One block at each hip of a load-carrying exoskeleton joins the crossbar to a swinging arm; 40 a year. The datum is the arm's pivot, which runs fore and aft. The crossbar, a 25 mm tube across the back, lies 40 above it and has vertical 5.1 holes 15 either side of the pivot. The pivot pin is 16 thick, in two flanged bushes 20 outside and 10 long. The arm's rear face is 9.6 ahead of the crossbar's axis and its flat top 16 above the pivot; it must stop at 10 degrees either way. A rubber buffer, 16 across at its tip, presses up on the block 33 inboard and 7 ahead of the crossbar's axis, with its tip 20 above the pivot. It holds 44 Nm at each stride. The block is used outdoors.

The buffer's force governs: 44 / 0.033 = 1,330 N, pushing up on the block's underside. I mill the block from 6061, 86 x 40 x 32 and 75 high with its lug, symmetrical so that one part serves both hips.

The ends are hollowed 20 deep to save mass, but over a floor of 5.5 mm. With the force 10 mm out from the solid middle, that floor sees 1,330 x 10 / 161 = 83 MPa.

The middle 46 mm grips the tube in a 25.15 bore. A 2 mm slit runs from the bore to the front, and two M5 screws pass down through the tube's holes and close it, so they both clamp and locate.

A tapered lug, 24 deep, carries the two bushes with 4 mm between them. In front of it the underside slopes at 10 degrees to each side, and the arm's flat top lands on a whole face at the end of its travel.

CAD program (CadQuery, mm):

```python
"""Hip block. About the abduction axis (y); the crossbar passes above it."""

import math
import cadquery as cq

ANKLE_Z, SHANK, THIGH = 98, 400, 400  # from the floor to the ankle, on to the knee and on to the hip
KNEE_Z = ANKLE_Z + SHANK
HIP_Z = KNEE_Z + THIGH
ABD_UP = 30
BAR_Z = 968
ABD_RANGE = 10
LEAD = 0.5
TUBE_PLAY = 0.15  # in a bore that takes drawn tube
BAR_D = 25
BLOCK_W, BLOCK_H, BLOCK_D, BLOCK_R = 86, 40, 32, 3
BLOCK_UP = BAR_Z - HIP_Z - ABD_UP
BLOCK_SCREWS, BLOCK_BORE, BLOCK_COUNTERBORE, BLOCK_THREAD = 15, BAR_D + TUBE_PLAY, (9.5, 5), 12
BLOCK_SLIT, BLOCK_HOLLOW, HOLLOW_UP = 2, (28, 32, 20), 1.5  # the screws close the slit on the crossbar; the block's ends are hollow, over a floor that bears the buffer
LUG_W, LUG_R, LUG_REAR, LUG_FRONT, LUG_BLEND = 42, 15, -16, 8, 5.5
ABD_BUSH = (16, 20, 10, 24, 1.5)  # bore, outside, length, flange, flange's thickness
ARM_HALF = 16
CROSS_D = 5.1


def polar(radius, angle):
    return (radius * math.cos(math.radians(angle)), radius * math.sin(math.radians(angle)))


under = BLOCK_UP - BLOCK_H / 2
slope = math.radians(ABD_RANGE)
apex = ARM_HALF / math.cos(slope)
lean = math.degrees(math.atan2(under, LUG_W / 2) - math.acos(LUG_R / math.hypot(under, LUG_W / 2)))
foot = polar(LUG_R, lean)

block = (
    cq.Workplane("XY")
    .box(BLOCK_W, BLOCK_D, BLOCK_H)
    .edges("|Y").fillet(BLOCK_R)
    .translate((0, 0, BLOCK_UP))
)

root = BLOCK_W / 2 - 2 * BLOCK_R
lug = (
    cq.Workplane("XZ", origin=(0, LUG_FRONT, 0))
    .moveTo(-foot[0], foot[1])
    .threePointArc((0, -LUG_R), foot)
    .lineTo(LUG_W / 2, under)
    .lineTo(root, under)
    .lineTo(root, under + 2)
    .lineTo(-root, under + 2)
    .lineTo(-root, under)
    .lineTo(-LUG_W / 2, under)
    .close()
    .extrude(LUG_FRONT - LUG_REAR)
    .edges(cq.selectors.BoxSelector(
        (-LUG_W / 2 - 1, LUG_REAR - 1, under - 1), (LUG_W / 2 + 1, LUG_FRONT + 1, under + 1)))
    .fillet(LUG_BLEND)
)

# the faces that stop the arm
reach = (under - apex) / math.tan(slope)
stop = (
    cq.Workplane("XZ", origin=(0, LUG_FRONT, 0))
    .polyline([(0, apex), (reach, under), (-reach, under)])
    .close()
    .extrude(LUG_FRONT - BLOCK_D / 2)
)

block = (
    block.union(lug)
    .union(stop)
    .cut(cq.Workplane("XZ").circle(ABD_BUSH[1] / 2).extrude(BLOCK_D, both=True))
    .cut(cq.Workplane("YZ").center(0, BLOCK_UP).circle(BLOCK_BORE / 2).extrude(BLOCK_W, both=True))
)

hollow = (
    cq.Workplane("XY")
    .box(BLOCK_HOLLOW[2], BLOCK_HOLLOW[0], BLOCK_HOLLOW[1])
    .edges("|X").fillet(5.5)
)
for way in (1, -1):
    block = block.cut(hollow.translate((way * (BLOCK_W - BLOCK_HOLLOW[2]) / 2, 0, BLOCK_UP + HOLLOW_UP)))

# lead-ins on both bores
block = (
    block.edges("%CIRCLE")
    .filter(lambda edge: any(abs(2 * edge.radius() - bore) < 1e-3 for bore in (ABD_BUSH[1], BLOCK_BORE)))
    .chamfer(LEAD)
)

screws = [(way * BLOCK_SCREWS, 0) for way in (1, -1)]
block = (
    block.faces(">Z")
    .workplane(origin=(0, 0, BLOCK_UP + BLOCK_H / 2))
    .pushPoints(screws)
    .cboreHole(CROSS_D, BLOCK_COUNTERBORE[0], BLOCK_COUNTERBORE[1], BLOCK_H / 2)
    .pushPoints(screws)
    .hole(5, (BLOCK_H + BAR_D) / 2 + BLOCK_THREAD)
)

slit = (
    cq.Workplane("XY", origin=(0, 0, BLOCK_UP))
    .box(BLOCK_W, BLOCK_D, BLOCK_SLIT, centered=(True, False, True))
)

result = block.cut(slit)
```
